On each side of a tow crimper head the upper carrier comes down on an adjustable stop, which sets the gap between the bare rolls; both stops must be set alike within 0.02 mm and take 2.3 kN each. This part is the adjustable piece: it works in an M14 x 1.5 thread through a 21 mm deck, with a 12.8 mm high lock nut on top and a pocket 49 mm high below, and the carrier's pin lands on it 58 mm above the deck with a flat end 13 mm across. Raised for threading, the pin hangs about 16 mm higher, and even when turned up to it the part must still hold in its thread; it is set by spanner from the side, in a wet place, and 80 are needed a year.

The length follows from the thread. Of 86 mm, 58 stand above the deck's top face and 28 reach below it, so after a rise of 16 mm about 12 mm are still held. The screw therefore meets the raised pin before it can come out.

The fine pitch makes 0.02 mm a turn of 0.02/1.5 x 360 = 4.8 degrees, which a spanner can still set. The thread begins 20 mm under the face and leaves the lock nut 25 mm of travel. Its core of about 116 mm² sees 2300/116 = 20 N/mm².

The head is turned to 24 mm, with two flats 19 mm apart for the spanner. The 13 mm end of the pin has 3 mm to spare on each side between them. A short cone and a 2 mm radius lead from head to shank.

I turn it from C45, because its face can be induction hardened against the landings, and nickel plate it against the wet.

CAD program (build123d, mm):

```python
"""Stop screw. z points up from the face that the carrier's pin lands on, 58 above the deck."""

from build123d import *

STOP_THREAD, STOP_HEAD_D, STOP_HEAD_T, STOP_AF = 14, 24, 6.5, 19
STOP_L = 86
STOP_CONE = 3
STOP_ROOT_R = 2
UP = (0, 0, 1)


def outline(plane, points):
    """A closed sketch through (u, v) corners; a third number rounds that corner."""
    with BuildSketch(plane) as sketch:
        Polygon(*[p[:2] for p in points], align=None)
        for u, v, radius in (p for p in points if len(p) == 3):
            fillet(sketch.vertices().sort_by_distance((u, v, 0))[0], radius)
    return sketch.sketch


def oblong(u0, u1, v0, v1, *radius):
    return [(u0, v0, *radius), (u1, v0, *radius), (u1, v1, *radius), (u0, v1, *radius)]


def along_z(points, z0, z1, mode=Mode.ADD):
    """Extrudes an (x, y) outline."""
    extrude(outline(Plane.XY.offset(z0), points), z1 - z0, dir=UP, mode=mode)


def turn(profile, mode=Mode.ADD):
    """Revolves a profile of (diameter, z) corners about z; a third number chamfers that corner."""
    with BuildSketch(Plane.XZ) as sketch:
        Polygon(*[(p[0] / 2, p[1]) for p in profile], align=None)
        for d, z, size in (p for p in profile if len(p) == 3):
            chamfer(sketch.vertices().sort_by_distance((d / 2, z, 0))[0], size)
    revolve(sketch.sketch, Axis.Z, mode=mode)


root = -STOP_HEAD_T - STOP_CONE
with BuildPart() as screw:
    turn([(0, 0), (STOP_HEAD_D, 0, 1), (STOP_HEAD_D, -STOP_HEAD_T), (STOP_THREAD, root), (STOP_THREAD, -STOP_L, 1), (0, -STOP_L)])
    fillet(screw.edges().filter_by(GeomType.CIRCLE).sort_by_distance((0, 0, root))[0], STOP_ROOT_R)
    along_z(oblong(-STOP_AF / 2, STOP_AF / 2, -STOP_HEAD_D, STOP_HEAD_D), -STOP_L, 0, Mode.INTERSECT)

result = screw.part
```
